Two brackets carry the ends of a horizontal shaft on which a rack tilts 45 degrees each way. At the bottom of each dip the shaft lies in the water's surface, so the bracket gets wet every few minutes.

Take the shaft's axis as datum.
- The bracket is held on the outer face of a 30 mm square beam, whose centre is 50 mm above the axis. Two M8 bolts pass through the beam, 28 mm to each side.
- The shaft is 30 mm and runs in a pressed-in plastic bush of 36.08 mm outside diameter. The bush's 44 mm flange, 2.8 mm thick, sits on the bracket's outer side.
- A plate that turns with the shaft sweeps past 13 mm outside the beam's face, also in front of the bolts.

The load is up to 1.4 kN, up or down. 40 a year.

The turning plate sets the thickness. Of the 13 mm available the bush's flange takes 2.8, so 10 mm plate leaves 0.2 mm of play. Hot-rolled plate can come a few tenths thicker, which would use up that play and make the flange bind, so the outer face must be milled down to 10.0 mm at most before the countersinks are cut. Nothing may stand proud of it, so the M8 bolts are countersunk. Their heads go 5 mm deep and leave 5 mm of plate under them.

Ten millimetres also gives the bush enough length: 1,400 / (30 x 10) = 4.7 MPa, which is modest for plastic.

The outline is 90 mm wide at the beam and narrows to a rounded foot 29 mm below the axis. The thinnest wall round the 36 mm seat is 11 mm, so 1.4 kN puts only about 6 MPa through it. I cut the plate from 304 by laser, because it is dipped in water, then bore the seat to size for the press fit.

CAD program (CadQuery, mm):

```python
"""Hanger."""

import cadquery as cq

SIDES = (-1, 1)
CLEAR = {3: 3.4, 4: 4.5, 5: 5.5, 6: 6.6, 8: 9, 10: 11}
PLATE_T = 10
CAGE_BASE_Z = 1460
TILT_Z = 1410
HANGER_BOLT_X = 28
BUSH_SEAT = 36

top = CAGE_BASE_Z - TILT_Z

piece = (
    cq.Workplane("XY")
    .polyline([(-24, -29), (24, -29), (45, top - 15), (45, top + 15), (-45, top + 15), (-45, top - 15)])
    .close()
    .extrude(PLATE_T)
)

# Corners: shoulders, foot, top
piece = piece.edges("|Z and (not(<Y or >Y))").fillet(10)
piece = piece.edges("|Z and <Y").fillet(20)
piece = piece.edges("|Z and >Y").fillet(3)

piece = piece.faces(">Z").workplane(origin=(0, 0, PLATE_T)).hole(BUSH_SEAT)

# Holes for ISO 10642 screws
piece = (
    piece.faces(">Z")
    .workplane(origin=(0, 0, PLATE_T))
    .pushPoints([(a * HANGER_BOLT_X, top) for a in SIDES])
    .cskHole(CLEAR[8], 2 * 1.12 * 8, 90)
)

result = piece
```
